At 30,000 motors a year, 720,000 of these go on the ends of stator teeth, where they carry the wire across the steel and keep the coil in place. The datum is the core's end face, with radii from the motor axis. The tooth is 12 mm wide between radii 45 and 54, and the yoke lies beyond it with a 2 mm hole at radius 55.8. Inward of 45 the tooth widens into a shoe, which ends at radius 43.5; the rotor turns inside that.

The coil has 28 turns of 1.2 mm wire, lies between radii 45.6 and 53.4, and builds up to 7.2 mm thick. Paper liners beside the tooth and along its shoe stand 1.8 mm out of the core. At one end of the motor a flat circuit ring rests 11 mm above the datum. There the housing's wall comes in to a radius of 58.5 mm from 1 mm upward; at the other end it comes in to 56.9 mm from 3 mm upward. The winding may reach 155 °C.

The part must stay stiff under winding tension and at 155 °C, which suits PPS with 40 % glass. The volume pays for an injection mould. It parts on the face that lies on the core, and the cheeks have 1° of draft.

A bridge 3 mm high spans the tooth, with edges rounded to 1.5 mm so that the wire bends without damage. It is 11.8 mm wide, just inside the tooth's flanks. Two cheeks 1.4 mm thick keep the coil from sliding in or out. They are 11 mm high: the coil reaches about 10.2, so the circuit ring rests on the cheeks and not on the wire.

Under the inner cheek, 2.2 mm is cut away on both sides for the ends of the liners. A foot on the yoke carries a tapered peg, 1.94 mm at its root, which finds the 2 mm hole.

The part in build123d (millimetres):

```python
"""Tooth insulator. Sits on an end of the tooth: a bridge for the wire between two cheeks."""

from build123d import *

DRAFT = 1  # outside faces of castings and mouldings
TOOTH_W = 12
YOKE_AT = 54
SHOE_AT = 45
PEG_AT = 55.8
PEG_D = 2
LINER_LAP, LINER_PLAY = 1.8, 0.4  # it runs on past the stack, for 2 mm of creepage from wire to iron
BRIDGE_H, BRIDGE_R, CHEEK_H, CHEEK_T, OUTER_CHEEK_W, INNER_CHEEK_W = 3, 1.5, 11, 1.4, 22, 21
FOOT_W, FOOT_END, PEG_L = 8, 57.4, 2
COIL_FROM = 45.6
TAB_PLAY = 0.1


def liner_rebates():
    """Room under the inner cheek for the ends of both liners."""
    with BuildPart() as rebates:
        with Locations(*[(side * (TOOTH_W - TAB_PLAY), SHOE_AT) for side in (-1, 1)]):
            Box(TOOTH_W, 4 * CHEEK_T, LINER_LAP + LINER_PLAY, align=(Align.CENTER, Align.CENTER, Align.MIN))
    return rebates.part


outer, inner, wide = YOKE_AT + TAB_PLAY, COIL_FROM - 0.05, TOOTH_W - 2 * TAB_PLAY
with BuildPart() as part:
    with BuildSketch(Plane.XZ.offset(CHEEK_T / 2 - inner)) as bridge:
        Rectangle(wide, BRIDGE_H, align=(Align.CENTER, Align.MIN))
        fillet(bridge.vertices().group_by(Axis.Y)[-1], BRIDGE_R)
    extrude(amount=inner - outer - CHEEK_T)
    with BuildSketch():
        with Locations((0, outer + CHEEK_T / 2)):
            RectangleRounded(OUTER_CHEEK_W, CHEEK_T, 0.4)
        with Locations((0, inner - CHEEK_T / 2)):
            RectangleRounded(INNER_CHEEK_W, CHEEK_T, 0.4)
    extrude(amount=CHEEK_H, taper=DRAFT)
    add(liner_rebates(), mode=Mode.SUBTRACT)
    with BuildSketch():
        with Locations((0, FOOT_END)):
            RectangleRounded(FOOT_W, FOOT_END - outer - CHEEK_T / 2, 0.5, align=(Align.CENTER, Align.MAX))
    extrude(amount=CHEEK_T, taper=DRAFT)
    with Locations((0, PEG_AT)):
        Cone(PEG_D / 2 - 0.1, PEG_D / 2 - 0.03, PEG_L, align=(Align.CENTER, Align.CENTER, Align.MAX))

result = part.part
```
